Front door of an electrical cabinet. Datum: centre of the doorway, on the wall's front face.

- Doorway: 396 x 466 mm, corners of radius 3. The closed door lies flush with the wall.
- Seal: a foam frame 398 x 468 mm outside and 12 mm wide. The door must press it down to a surface 15 mm behind the datum.
- Hinges: two weld-on barrels, 10 mm diameter and 50 long, on an axis at x = -195.1 mm, 4.1 mm in front of the wall, at heights ±160 mm.
- Latch: 22 mm body at x = 130, height 30. Its cam reaches 60 mm from the axis and goes in through the door, pointing down. Two M4 screws at heights 50 and -58; a cover plate 30 x 120 mm spans them.
- Earth: an M6 weld stud, 16 mm long, on the inside of the door at x = -150, height 0, takes the door's earth wire.
- Coolant mist outside, live parts inside.
- 120 a year.

The seal wants a straight, stiff rim at 15 mm depth, so the door is a tray: 2 mm DC01, laser-cut, with four edges folded back to 15 mm. The rim's edge itself presses into the foam, and the folds keep the sheet flat between hinges and latch.

At 390 x 460 mm it has 3 mm of gap to the doorway on each side. The rim then lands within the 12 mm width of the foam all round. The folded edges run 1.7 mm past the face's sides, which brings the corners within about 0.4 mm. Folding alone leaves them open, by nearly 3 mm at the bends, and mist would pass there behind the foam. So each corner is welded tight over its full depth, and ground flush with face and rim, before painting.

The latch goes in with its cam attached, so a round hole won't do. A slot of 23 x 74 mm passes both body and cam, and the cover plate hides it. The plate laps the sheet by only 3.5 mm at each side, metal on metal, so it is bedded on a bead of oil-resistant sealant all round the slot, which keeps the mist out. The bead is laid after painting, and laid anew whenever the latch has been off. Two millimetres of sheet is thin for an M4 thread, so the two screw places are 5.4 mm holes for clinch nuts. The hinge barrels weld to the plain left edge. The earth stud welds to the inside of the face, and its thread and seat stay free of paint. The model below is the folded sheet alone, before the corner welds, clinch nuts, hinge barrels, earth stud and sealant.

The part in FreeCAD (millimetres):

```python
"""Door. The origin is at the doorway's centre, on the inside of the door's face; x points right, y up and z out of the cabinet, so the wall's front face lies at z = 2."""

import math
import FreeCAD as App
import Part
from FreeCAD import Vector

UP = Vector(0, 0, 1)
CLINCH_HOLE = {4: 5.4, 6: 8.7}
DOOR_W = 390
DOOR_H = 460
DOOR_Z = 440
DOOR_T = 2
DOOR_DEPTH = 15
LATCH_X = 130
LATCH_Z = 470
LATCH_BARREL = 22
LATCH_CAM = 60
LATCH_SCREWS = (20, -88)


def flange(a, b, t, length, ears=0):
    """Bends a leg down from the edge a to b of a sheet on z = 0 that lies right of it; the inside radius is t.
    The leg's straight part has the given length and is longer than the edge by ears at each end."""
    way = Vector(*b) - Vector(*a)
    span = way.Length
    edge = Part.Face(Part.makePolygon([
        Vector(0, 0, 0), Vector(0, 0, t), Vector(span, 0, t), Vector(span, 0, 0), Vector(0, 0, 0)]))
    hinge = edge.revolve(Vector(0, 0, -t), Vector(-1, 0, 0), 90)
    leg = Part.makeBox(span + 2 * ears, t, length, Vector(-ears, t, -t - length))
    turn = App.Rotation(UP, math.degrees(math.atan2(way.y, way.x)))
    frame = App.Placement(Vector(*a), turn)
    return hinge.fuse(leg).transformed(frame.toMatrix())


def rectangle(x0, x1, y0, y1):
    """Corners clockwise, the left side first."""
    return [(x0, y0, 0), (x0, y1, 0), (x1, y1, 0), (x1, y0, 0)]


def sides_of(points):
    return list(zip(points, [*points[1:], points[0]]))


bend = 2 * DOOR_T
face = rectangle(bend - DOOR_W / 2, DOOR_W / 2 - bend, bend - DOOR_H / 2, DOOR_H / 2 - bend)
door = Part.makeBox(DOOR_W - 2 * bend, DOOR_H - 2 * bend, DOOR_T, Vector(*face[0]))
flanges = [
    flange(a, b, DOOR_T, DOOR_DEPTH - bend, ears=DOOR_T - 0.3)  # the corners are then welded tight and ground flush
    for a, b in sides_of(face)
]
door = door.multiFuse(flanges).removeSplitter()

slot_w = LATCH_BARREL + 1
slot_h = LATCH_CAM + 14
slot_y = LATCH_Z - DOOR_Z + 5 - LATCH_CAM / 2
slot = Part.makeBox(slot_w, slot_h, DOOR_T, Vector(LATCH_X - slot_w / 2, slot_y - slot_h / 2, 0))
corners = [e for e in slot.Edges if abs(e.Vertexes[0].Z - e.Vertexes[-1].Z) > DOOR_T / 2]
slot = slot.makeFillet(2, corners)  # the latch's cover plate is bedded on sealant round this slot
door = door.cut(slot)

for y in LATCH_SCREWS:
    door = door.cut(Part.makeCylinder(CLINCH_HOLE[4] / 2, DOOR_T, Vector(LATCH_X, LATCH_Z - DOOR_Z + y, 0)))

result = door
Part.show(result)
```
